A knocked finger of our prosthetic hand folds, and a small compression spring straightens it again. Between that spring and the metal link it pushes on we need a sliding piece.

Everything lies in a 3 mm bore in an aluminium link. Datum is the axis of the metal link's pin, which crosses the bore's centre line. The metal link is 1.5 mm thick, with a round end of 2.2 mm radius; it swings in a slot 1.8 mm wide that splits the bore at this end. Its pin, 2 mm thick, slides in a second slot, 2.2 mm wide, which crosses the bore at right angles to the first and ends 6.1 mm from the datum. The spring starts 4.2 mm from the datum. It is 2.8 mm outside and 2.0 mm inside, and 15 mm long as fitted.

The spring pushes with 3.2 N, rising to 7.3 N when a knock drives the piece 5 mm along the bore. Meanwhile the link's end turns against it. No one will oil it. Quantity: 1,200 a year.

It has to slide and be rubbed without oil at a few newtons, which suits acetal, turned from rod.

The head is 2.85 mm across, so it slides in the 3 mm bore. It is wider than either slot, so it can't drop in. At rest, though, the two slots leave only four strips of the bore's wall, each about 0.15 mm wide, and the head rides on these. Past the pin's slot it has the walls at both sides of the 1.8 mm slot. Its 2 mm length fills the space from the link's round end, at 2.2 mm, to the spring, at 4.2 mm. The flat front face lets the link's end turn on it at any angle.

Behind it a stem of 1.8 mm reaches 3 mm into the spring's 2.0 mm inside and keeps the first coils central. The stem's end is tapered over 0.3 mm, so the spring finds it inside a bore where nobody can see it.

The model, in CadQuery:

```python
"""Spring shoe. Seats the return spring; the metal link's round end turns on its face.

X = 0 is that face, 2.2 mm from the axis of the link's pin; X runs along the bore toward the spring.
"""

import cadquery as cq

SHOE, SHOE_STEM = (2.85, 2), (1.8, 3)  # diameter and length
LEAD_IN = 0.3

(d, head), (stem_d, stem) = SHOE, SHOE_STEM
shoe = (
    cq.Workplane("YZ")
    .circle(d / 2)
    .extrude(head)
    .union(cq.Workplane("YZ").circle(stem_d / 2).extrude(head + stem))
    .faces(">X")
    .chamfer(LEAD_IN)
)

result = shoe
```
